We need a straight link between a crank and a lever in a lift mechanism. It pushes with up to 5.7 kN, swings slowly, and makes one stroke per lift. The yearly number is 200.

Both ends run on 16 mm pins, 105 mm apart, parallel to each other. Use the PTFE-lined flanged bushes we already stock: 16 mm bore, 18 mm outside, 11 mm long plus a flange just under 1 mm, good for 140 MPa in slow swings.

At the crank the link works in a slot 14 mm wide. A solid bridge lies 15 mm to one side of the pin's centre, and at one end of the stroke the link lies alongside it. At the lever there is 1 mm between the faces, which the bush flange fills.

The slot sets the thickness: 12 mm leaves 1 mm each side for the bush flange and free movement. It also gives the 11 mm bushes their full seat.

S355 plate is ample. The waist is 18 × 12 mm, so 5.7 kN gives 5,700/216 = 26 MPa, and a bar this short and thick will not buckle. Bush pressure is 5,700/(16 × 11) = 32 MPa of the 140 allowed.

The eyes have a 14 mm radius, which leaves 5 mm of steel round the 18 mm bores and 1 mm to the crank's bridge. Large 28 mm radii blend them into the waist.

The outline is laser-cut. Both faces are then machined flat, because the side gaps are small, and the two bores are reamed for the pressed bushes. The bare link is the same from either face, so only the bush flanges decide which way round it goes.

The part in build123d (millimetres):

```python
"""Push rod."""

from build123d import *

ROD_L = 105
LINK_T = 12
LINK_EYE = 14
LINK_W = 18
LINK_BUSH = 18


def on_top(points, z):
    return Locations(*[(x, y, z) for x, y in points])


def link_blank(length):
    with BuildSketch() as blank:
        Rectangle(length, LINK_W, align=(Align.MIN, Align.CENTER))
        with Locations((0, 0), (length, 0)):
            Circle(LINK_EYE)
        fillet(vertices().filter_by(lambda v: abs(abs(v.Y) - LINK_W / 2) < 0.01), 2 * LINK_EYE)
    return blank.sketch


length = ROD_L

with BuildPart() as bar:
    extrude(link_blank(length), LINK_T, dir=(0, 0, 1))
    with on_top([(0, 0), (length, 0)], LINK_T):
        Hole(LINK_BUSH / 2)

result = bar.part
```
